- Closes the round opening under a robot's base, so that chips and hands stay away from the cables above it.
- Datum: centre of the opening.
- Steel top plate of the stand: 30 thick, opening Ø660, eight M10 threads on a 690 circle that can be reached from below.
- The robot stands on the plate, so this part must go in and out from underneath. The way in is from the side, between the stand's beams, through a gap 820 wide and 172 high.
- Carries only its own weight; one fitter holds it overhead while he starts the screws.
- Indoors, dusty, painted surroundings.
- 200 a year, one per stand.

One fitter lifts this overhead, so it is a plain disc of 3 mm mild steel. It weighs 0.403 m² × 3 mm × 7.85 = 9.5 kg.

The diameter is 716 mm. That overlaps the opening by 28 mm all round and leaves 7.5 mm of metal outside the screw holes. It also passes the 820 mm gap flat, with about 50 mm to spare on each side.

Eight holes of 11 mm on the 690 circle give the M10 screws 1 mm of play, which helps when they are started by feel. With only its own weight to carry, the sheet needs no rim or ribs. Disc and holes are laser-cut in one pass, and the part is then painted.

The model, in build123d:

```python
"""Riser hatch."""

import math
from collections import namedtuple
from build123d import *

Holes = namedtuple("Holes", "name at spots d depth thread pitch sink reamed", defaults=(0, 0, None, False))  # thread: its length
PITCH = {3: 0.5, 4: 0.7, 5: 0.8, 6: 1, 8: 1.25, 10: 1.5, 12: 1.75, 16: 2, 20: 2.5, 24: 3}
CLEAR = {3: 3.4, 4: 4.5, 5: 5.5, 6: 6.6, 8: 9, 10: 11, 12: 13.5, 16: 17.5, 20: 22, 24: 26}
RISER_TOP = 30
HATCH_D, HATCH_CIRCLE = 716, 690
SHEET = 3


def polar(r, angle, x=0, y=0):
    return x + r * math.cos(math.radians(angle)), y + r * math.sin(math.radians(angle))


def circle_of(d, angles):
    """Spots on a pitch circle: at the angles given, or so many evenly spaced, half a step off the X axis."""
    return [polar(d / 2, a) for a in ([(k + 0.5) * 360 / angles for k in range(angles)] if isinstance(angles, int) else angles)]


def on(plane, x=0, y=0, z=0, flip=False):
    """A plane parallel to the given one through its point x, y, z; flipped, it looks the other way with the same X."""
    return Plane(plane.from_local_coords((x, y, z)), plane.x_dir, -plane.z_dir if flip else plane.z_dir)


XY = Plane.XY
HATCH_THREADS = Holes("hatch screws", on(XY, z=RISER_TOP), circle_of(HATCH_CIRCLE, 8), 10, RISER_TOP, RISER_TOP, PITCH[10])

with BuildPart() as hatch:
    with BuildSketch():
        Circle(HATCH_D / 2)
        with Locations(*HATCH_THREADS.spots):
            Circle(CLEAR[10] / 2, mode=Mode.SUBTRACT)
    extrude(amount=SHEET)

result = hatch.part
```
